This is the turning body of a robot's drive wheel with the motor inside. Distances are from the tyre's middle plane, outboard positive. It carries a moulded-on rubber tyre, 140 mm outside and 40 mm wide; a bonded magnet ring, 100 mm outside, from -17 to 18 mm; and the outer ring of a 15 x 28 x 7 bearing from 18 to 25 mm. The bearing's inner ring stands still, on an axle that also ends at 25 mm. A cover closes the inboard side at -20 mm with a 100 mm spigot, 2.5 mm long, and six M3 screws on a 106 mm circle. Fixed coils reach out to 21.5 mm between radii of 31 and 43 mm, and a fixed rim to 19.5 mm between 25 and 29.5 mm. A guard stands at 33 mm. The tyre takes 230 N and 14 N m. Needed: 600 a year, indoors.

Everything that matters here is round and concentric, so the hub is turned from 6061-T6, then drilled and tapped; it is black anodised.

One 100 mm bore takes the magnet ring and the cover's spigot, which keeps both true to each other. The rim is 112 mm outside, leaving a 6 mm wall: enough for M3 threads in its middle with 1.5 mm on either side. Two grooves, 4 mm wide and 1.5 mm deep, key the tyre.

The bearing seat is bored to 27.98 mm, because its outer ring turns with the wheel and must sit tight. The seat is masked for anodising, as the film would close it by another 0.01 to 0.02 mm. Around it a ring recess 5 mm deep, between radii of 19.5 and 46.5 mm, clears the coils by 1.5 mm and leaves a 4 mm web. The outer face ends at 27 mm, 6 mm short of the guard, and its edge is coned from 106 to 96 mm.

The part in FreeCAD (millimetres):

```python
"""Hub."""

import math
import FreeCAD as App
import Part
from FreeCAD import Vector

LEAD_IN = 0.5
TYRE_W = 40
RIM_D = 112
HUB_FLOOR = 18
HUB_FACE = 27
OUTER_BEARING = (15, 19.2, 28, 7)
RING_D = 100
HUB_RECESS = ((19.5, 46.5), (HUB_FLOOR, 23))
RIM_GROOVES, GROOVE_W, GROOVE_DEPTH = (5, -5), 4, 1.5  # they key the tyre, which is vulcanised on
CAP_D = (106, 96)  # the hub's cone, at the tyre and at its face
COVER_SCREW_R = 53
COVER_SCREWS = 6
COVER_TAP = 9
TIGHT_FIT = 0.02


def ring(r, count, start=0):
    """Places evenly spaced on a circle."""
    angles = [math.radians(start + 360 * k / count) for k in range(count)]
    return [(r * math.cos(a), r * math.sin(a)) for a in angles]


def turned(*points):
    """A round piece, from the radius and height of each corner of its half section."""
    corners = [Vector(r, 0, z) for r, z in points]
    section = Part.Face(Part.makePolygon(corners + corners[:1]))
    return section.revolve(Vector(0, 0, 0), Vector(0, 0, 1), 360)


def band(r, z):
    """A round piece of rectangular section, from r[0] to r[1] and from z[0] to z[1]."""
    return turned((r[0], z[1]), (r[1], z[1]), (r[1], z[0]), (r[0], z[0]))


AXLE_TIP = HUB_FLOOR + OUTER_BEARING[3]
C = LEAD_IN
HUB_OUTSIDE = [(CAP_D[1] / 2, HUB_FACE), (CAP_D[0] / 2, TYRE_W / 2), (RIM_D / 2 - C, TYRE_W / 2), (RIM_D / 2, TYRE_W / 2 - C), (RIM_D / 2, -TYRE_W / 2)]
HUB_RELIEF_D, HUB_RELIEF_Z = OUTER_BEARING[2] - 4, AXLE_TIP + 0.5
HUB_SEAT_R = (OUTER_BEARING[2] - TIGHT_FIT) / 2
HUB_INSIDE = [(RING_D / 2 + C, -TYRE_W / 2), (RING_D / 2, C - TYRE_W / 2), (RING_D / 2, HUB_FLOOR),
              (OUTER_BEARING[2] / 2 + C, HUB_FLOOR), (HUB_SEAT_R, HUB_FLOOR + C), (HUB_SEAT_R, AXLE_TIP), (HUB_RELIEF_D / 2, AXLE_TIP)]
COVER_HOLES = ring(COVER_SCREW_R, COVER_SCREWS)

hub = turned((0, HUB_FACE), *HUB_OUTSIDE, *HUB_INSIDE, (HUB_RELIEF_D / 2, HUB_RELIEF_Z), (0, HUB_RELIEF_Z))
hub = hub.cut(band(*HUB_RECESS))
for z in RIM_GROOVES:
    hub = hub.cut(band((RIM_D / 2 - GROOVE_DEPTH, RIM_D / 2 + 1), (z - GROOVE_W / 2, z + GROOVE_W / 2)))
for x, y in COVER_HOLES:
    mouth = Vector(x, y, -TYRE_W / 2)
    hub = hub.cut(Part.makeCylinder(3 / 2, COVER_TAP, mouth))  # M3
    hub = hub.cut(Part.makeCylinder(2.5 / 2, COVER_TAP + 1.5, mouth))

result = hub
Part.show(result)
```
